Each of the two feed chains needs an idler that can be moved to take up wear. Please design the slide that carries it: 80 a year.

Origin: the idler's axis with a new chain, on the beam's flat top; x points outward, off the beam's end.
- The beam has M8 threads at x −82, y ±20. A sheet guard lies on the slide under the same bolts and stays put.
- An end plate closes the beam at x 46, between z −46 and −9. It can take the adjusting force.
- The idler's axle has a 40 mm sole and an M8 thread in its underside. Its length will suit the slide.
- The chain runs at z 26. With both runs taut at 970 N, it pulls 1,940 N inward.
- At one of the two idlers, the infeed's V-belt rises past the beam's end, between y −4 and 8. Its near face is at x 88 at z −50, and at x 102 at z −30.

Travel: 36 mm outward, and 3 mm inward to close the chain. The nearest chain guide ends at x −137, and a wood strip begins at y 48. Glue and chips fall here.

The slide has to push the idler outward against 1,940 N and then hold it. I make it from one 8 mm plate of S235, 80 mm wide, with a lip bent down over the beam's end. Two M10 jack screws in the lip bear on the end plate at z −30, one on each side, so they can also set the idler square.

Chain and screws pull 56 mm apart in height: 1,940 x 56 = 109 N m of bending. The weakest section is across the two slots, where 62 mm of width is left: 109,000 / (62 x 8² / 6) = 165 MPa. A 6 mm plate would reach 293 MPa and yield.

The slots are 9 mm wide and give the M8 bolts 39 mm of travel, 36 out and 3 in. The lip starts 4 mm off the end plate, so the inward 3 mm is free.

Beside the V-belt, the outward 36 mm takes a notch in the lip. There the lip's outer face comes to x 94, and at its lower edge the belt passes at x 88, so a plain lip would meet the running belt after 30 mm. The notch is in the middle of the lower edge, 30 mm wide and up to z −20. That leaves 12 mm to the belt above and 7 mm of steel beside each M10 thread.

The axle's screw is countersunk from below, as the slide must lie flat on the beam. Countersink and threads are cut after bending.

CAD program (build123d, mm):

```python
"""Tension slide. Carries the idler; two jack screws in its lip bear on the beam's cap."""

from math import atan2, degrees, hypot
from build123d import *

RIGHT = (1, 0, 0)
REAR = (0, 1, 0)
UP = (0, 0, 1)
CUT = Mode.SUBTRACT
CLEAR = {4: 4.5, 5: 5.5, 6: 6.6, 8: 9, 10: 11, 12: 13.5}  # ISO 273 clearance holes
SHEET = 2
TENSION_T = 8
TENSION_LIP = 50
TENSION_JACK_Y = (-27, 27)
TENSION_JACK_Z = -30
TENSION_NOTCH = (30, 30)  # width and height, in the lip's lower edge; clears the infeed's V-belt at full take-up
TENSION_BOLTS = [(-82, -20), (-82, 20)]
TAKE_UP = 36  # over two pitches; when it is used up, four links are taken out


def across(axis, at):
    """Sketch plane square to an axis. Outlines on it are (y, z), (x, z) or (x, y)."""
    return {"x": Plane.YZ.offset(at), "y": Plane.XZ.offset(-at), "z": Plane.XY.offset(at)}[axis]


def sweep_along(sketch, axis, start, end, mode=Mode.ADD):
    extrude(sketch, end - start, dir={"x": RIGHT, "y": REAR, "z": UP}[axis], mode=mode)


def seat(point, way):
    """A place whose z points that way; its x stays along the machine where it can."""
    return Plane(point, x_dir=REAR if way[0] else RIGHT, z_dir=way).location


def seats(points, way):
    return [seat(point, way) for point in points]


def bosses(points, way, d, length, mode=Mode.ADD):
    if points:
        with Locations(*seats(points, way)):
            Cylinder(d / 2, length, align=(Align.CENTER, Align.CENTER, Align.MIN), mode=mode)


def drill(points, way, d, depth):
    bosses(points, way, d, depth, CUT)


def countersink(points, way, m, depth):
    """Clearance holes for ISO 10642 heads."""
    drill(points, way, CLEAR[m], depth)
    with Locations(*seats(points, way)):
        Cone(1.12 * m, m / 2, 0.62 * m, align=(Align.CENTER, Align.CENTER, Align.MIN), mode=CUT)


def slots(axis, start, end, ends, width):
    with BuildSketch(across(axis, start)) as cuts:
        for (u0, v0), (u1, v1) in ends:
            with Locations(((u0 + u1) / 2, (v0 + v1) / 2)):
                SlotCenterToCenter(hypot(u1 - u0, v1 - v0), width, rotation=degrees(atan2(v1 - v0, u1 - u0)))
    sweep_along(cuts.sketch, axis, start, end, CUT)


def fold(axis, start, end, path, t=SHEET, radius=SHEET):
    """Brake-folded sheet. The path is one of its faces, and the metal lies to the left of it."""
    points = [Vector(p) for p in path]
    normals = [Vector(UP).cross(b - a).normalized() for a, b in zip(points, points[1:])]
    with BuildSketch(across(axis, start)) as section:
        with BuildLine():
            for depth in (0, t):
                last = points[0] + normals[0] * depth
                for p, m, n in zip(points[1:], normals, normals[1:]):
                    reach = radius + t if m.cross(n).Z > 0 else -radius
                    centre = p + (m + n) * (reach / (1 + m.dot(n)))
                    bend = [centre + way * (depth - reach) for way in (m, (m + n).normalized(), n)]
                    Line(last, bend[0])
                    ThreePointArc(*bend)
                    last = bend[-1]
                Line(last, points[-1] + normals[-1] * depth)
            for i in (0, -1):
                Line(points[i], points[i] + normals[i] * t)
        make_face()
    sweep_along(section.sketch, axis, start, end)


with BuildPart() as part:
    fold("y", -40, 40, [(TENSION_BOLTS[0][0] - TAKE_UP - 13, 0), (TENSION_LIP, 0), (TENSION_LIP, -50)], TENSION_T, 10)
    slots("z", 0, TENSION_T, [((x - TAKE_UP, y), (x + 3, y)) for x, y in TENSION_BOLTS], CLEAR[8])
    countersink([(0, 0, 0)], UP, 8, TENSION_T)
    drill([(TENSION_LIP, y, TENSION_JACK_Z) for y in TENSION_JACK_Y], RIGHT, 10, TENSION_T)
    with Locations((TENSION_LIP, 0, -50)):
        Box(3 * TENSION_T, TENSION_NOTCH[0], 2 * TENSION_NOTCH[1], mode=CUT)

result = part.part
```
